This is the rear half of a hotel robot's outer cover. Guests see it; service staff take it off. Datum: the column's axis at floor level, y to the rear, z up.

- It meets the front half at y = 0 with a 0.8 mm seam and the same outline: bowed sides, round corners, 440 wide at z = 205, where a lower cover ends, and 420 at z = 990.
- A sensor slot stays open from y = 0 to 112, up to z = 228 at the seam and 225 at its end.
- Two frame posts stand on the rear diagonals, outer faces 231 from the axis, with M4 threads at z = 300, 633 and 966. At the top one a 2 mm ear covers the post.
- Doorway 260 × 400, from z = 420. The door slides behind it, out to radius 198.
- A cap rises inside the rim, 11.4 inside the outline at z = 990 and, as its sides lean, 10.6 at z = 987.
- Warm air must escape.
- Pushes of 40 N. 2,000 a year.

A curved, visible skin at 2,000 a year pays for a mould, so it is white ABS, injection moulded with 3 mm walls. The mould is fed through the doorway, which leaves no gate mark on the skin.

The wall stands up to 17 mm off the posts, so a bare screw would pull it in. Behind each screw hole a pair of ribs reaches in to the post's face at 231, or to the ear at 233. They are 1.4 mm thick at the tip and thicken towards the skin for draft, half a degree along the mould's pull. Where they meet the wall the low ones are 1.8 mm, 60% of its thickness, the middle ones 1.7 and the top ones 1.6. With 1.3 degrees of draft the low ones would be 2.5 mm there and the middle ones 2.2, 83 and 74% of the wall, and the skin would sink over them in lines that guests see.

Round the doorway the skin turns inward as 3 mm jambs with 1.5 degrees of draft. They end at radius 201, which leaves the door 3 mm. Their roots are rounded 1.5. At the top a lip 10 mm wide closes the gap to the cap down to 1.4 mm at its upper edge and 0.6 mm at its underside, and stiffens the rim.

Two rows of 13 upright slots, 36 × 3.5 mm, at z = 305 and 900 let air in low and out high.

CAD program (FreeCAD, mm):

```python
"""Rear shell."""

import math
import FreeCAD as App
import Part
from FreeCAD import Vector

HALF, CORNER_R, SIDE_R = 210, 105, 700
CORNER = math.sqrt((SIDE_R - CORNER_R) ** 2 - (SIDE_R - HALF) ** 2 / 2) - (SIDE_R - HALF) / math.sqrt(2) + CORNER_R  # along a diagonal
FLARE = 10  # the base is this much wider a side than the rim
WALL, SEAM, RIB = 3, 0.8, 1.4
ROOT_R = WALL / 2  # inside corners between moulded walls
SLOT_Z, SLOT_FRONT, SLOT_REAR, SLOT_END_Y = 205, 29, 20, 112  # lidar slot: floor, heights at nose and tail, end
RIM_Z, RIM_R, RIM_LIP = 990, 9, 10
SHELL_SCREW_Z = (300, 633, 966)  # on the corner diagonals
VENT_Z, VENT_COUNT, VENT_PITCH = (305, 900), 13, 10
UPRIGHT = 20
UPRIGHT_R = 221
DIAGONALS = (45, 135)
EAR_T = 2
BAY_W = 260
BAY_H = 400
BAY_Z = 420
SILL_Y = 150
BAY_R = 20
DOOR_R = 195
JAMB_R = 201
JAMB_DRAFT = 1.5
CLEAR = {3: 3.4, 4: 4.5, 5: 5.5, 6: 6.6, 8: 8.4, 12: 13}  # ISO 273 medium; fine from M8


def tan(degrees):
    return math.tan(math.radians(degrees))


def polar(radius, degrees):
    return radius * math.cos(math.radians(degrees)), radius * math.sin(math.radians(degrees))


def rounded(width, height, radius, y, z):
    """An upright rounded rectangle at y, centred at height z."""
    dx, dz = width / 2 - radius, height / 2 - radius
    arcs = []
    for angle, cx, cz in ((0, dx, z + dz), (90, -dx, z + dz), (180, -dx, z - dz), (270, dx, z - dz)):
        points = []
        for turn in (0, 45, 90):
            px, pz = polar(radius, angle + turn)
            points.append(Vector(cx + px, y, cz + pz))
        arcs.append(Part.Arc(*points))
    edges = []
    for i, arc in enumerate(arcs):
        edges.append(arc.toShape())
        edges.append(Part.LineSegment(arc.EndPoint, arcs[(i + 1) % 4].StartPoint).toShape())
    return Part.Wire(edges)


def plan(offset, z=0):
    """The column's plan, grown by offset."""
    up = Vector(0, 0, 1)
    centre = CORNER - CORNER_R
    half_angle = math.degrees(math.asin(centre / math.sqrt(2) / (SIDE_R - CORNER_R)))
    edges = []
    for angle in (0, 90, 180, 270):
        edges.append(Part.makeCircle(SIDE_R + offset, Vector(*polar(HALF - SIDE_R, angle), z), up,
                                     angle - half_angle, angle + half_angle))
        edges.append(Part.makeCircle(CORNER_R + offset, Vector(*polar(centre, angle + 45), z), up,
                                     angle + half_angle, angle + 90 - half_angle))
    return Part.Wire(edges)


def flare(z):
    """How far the column's skin stands outside the rim's plan at a height."""
    return FLARE * (RIM_Z - z) / (RIM_Z - SLOT_Z)


def column_body(depth):
    """All that lies deeper than depth under the column's skin."""
    top = RIM_Z - depth
    body = Part.makeLoft([plan(flare(z) - depth, z) for z in (SLOT_Z - 60, top)], True, True)
    return body.makeFillet(RIM_R - depth, [e for e in body.Edges if e.BoundBox.ZMin > top - 1])


def slot_body():
    """The lidar slot, which narrows along the flanks to a round end, and all below it."""
    slope = (SLOT_FRONT - SLOT_REAR) / (HALF + FLARE + SLOT_END_Y)
    nose, top = -2 * HALF, SLOT_Z + SLOT_REAR
    points = [(nose, 0), (SLOT_END_Y, 0), (SLOT_END_Y, top), (nose, top + slope * (SLOT_END_Y - nose)), (nose, 0)]
    side = Part.Face(Part.makePolygon([Vector(-2 * HALF, y, z) for y, z in points]))
    body = side.extrude(Vector(4 * HALF, 0, 0))
    end = Vector(0, SLOT_END_Y, top)
    return body.makeFillet(SLOT_REAR - 4, [e for e in body.Edges if e.CenterOfMass.distanceToPoint(end) < 0.01])


def doorway_body(grow, radius):
    """The funnel from the rear skin in to the door leaf."""
    sections = []
    for y in (140, 280):
        g = grow + (y - SILL_Y) * tan(JAMB_DRAFT)
        sections.append(rounded(BAY_W + 2 * g, BAY_H + 2 * g, BAY_R + g, y, BAY_Z + BAY_H / 2))
    return Part.makeLoft(sections, True, True).cut(Part.makeCylinder(radius, RIM_Z))


def corner_ribs():
    """Pairs of ribs behind each shell screw, which bear on the upright or on the cap's ear."""
    body = column_body(1)
    ribs = []
    for angle in DIAGONALS:
        for z in SHELL_SCREW_Z:
            seat = UPRIGHT_R + UPRIGHT / 2 + EAR_T * (z == SHELL_SCREW_Z[-1])
            for dz in (-4, 4):
                tip, root = RIB / 2, RIB / 2 + 0.26  # the longest are 60% of WALL where they meet it, against sink marks
                points = [(seat, z + dz - tip), (seat + 22, z + dz - root), (seat + 22, z + dz + root),
                          (seat, z + dz + tip), (seat, z + dz - tip)]
                section = Part.Face(Part.makePolygon([Vector(px, -70, pz) for px, pz in points]))
                rib = section.extrude(Vector(0, 140, 0))
                rib.rotate(Vector(0, 0, 0), Vector(0, 0, 1), angle)
                ribs.append(rib.common(body))
    return ribs


def shell_room():
    """The room inside the shell, round the jambs."""
    room = column_body(WALL).cut(doorway_body(WALL, JAMB_R))
    # the loop where the jambs meet the skin
    middle = BAY_Z + BAY_H / 2
    roots = [e for e in room.Edges
             if all(abs(v.Z - middle) < BAY_H / 2 + 10 and math.hypot(v.X, v.Y) > JAMB_R + 1 for v in e.Vertexes)]
    return room.makeFillet(ROOT_R, roots)


def vent(x, z, length=36, width=3.5):
    """An upright slot through the rear skin."""
    y, r, h = HALF + FLARE, width / 2, (length - width) / 2
    top = Part.Arc(Vector(x + r, y, z + h), Vector(x, y, z + h + r), Vector(x - r, y, z + h))
    bottom = Part.Arc(Vector(x - r, y, z - h), Vector(x, y, z - h - r), Vector(x + r, y, z - h))
    wire = Part.Wire([
        top.toShape(),
        Part.LineSegment(top.EndPoint, bottom.StartPoint).toShape(),
        bottom.toShape(),
        Part.LineSegment(bottom.EndPoint, top.StartPoint).toShape(),
    ])
    return Part.Face(wire).extrude(Vector(0, -20, 0))


def shell_moulding():
    """The rear shell as it leaves the mould."""
    shell = column_body(0)
    shell = shell.common(Part.makeBox(600, 300 - SEAM / 2, RIM_Z + 1 - SLOT_Z - SEAM, Vector(-300, SEAM / 2, SLOT_Z + SEAM)))
    shell = shell.cut(shell_room())
    shell = shell.cut(Part.Face(plan(-RIM_LIP, RIM_Z - 10)).extrude(Vector(0, 0, 20)))
    shell = shell.cut(slot_body())
    shell = shell.multiFuse(corner_ribs()).removeSplitter()
    shell = shell.cut(doorway_body(0, DOOR_R))
    vents = [vent((i - (VENT_COUNT - 1) / 2) * VENT_PITCH, z) for z in VENT_Z for i in range(VENT_COUNT)]
    return shell.cut(Part.makeCompound(vents))


shell = shell_moulding()
for angle in DIAGONALS:
    for z in SHELL_SCREW_Z:
        start = Vector(*polar(CORNER + flare(z) + 1, angle), z)
        shell = shell.cut(Part.makeCylinder(CLEAR[4] / 2, 6, start, Vector(*polar(-1, angle), 0)))

result = shell
Part.show(result)
```
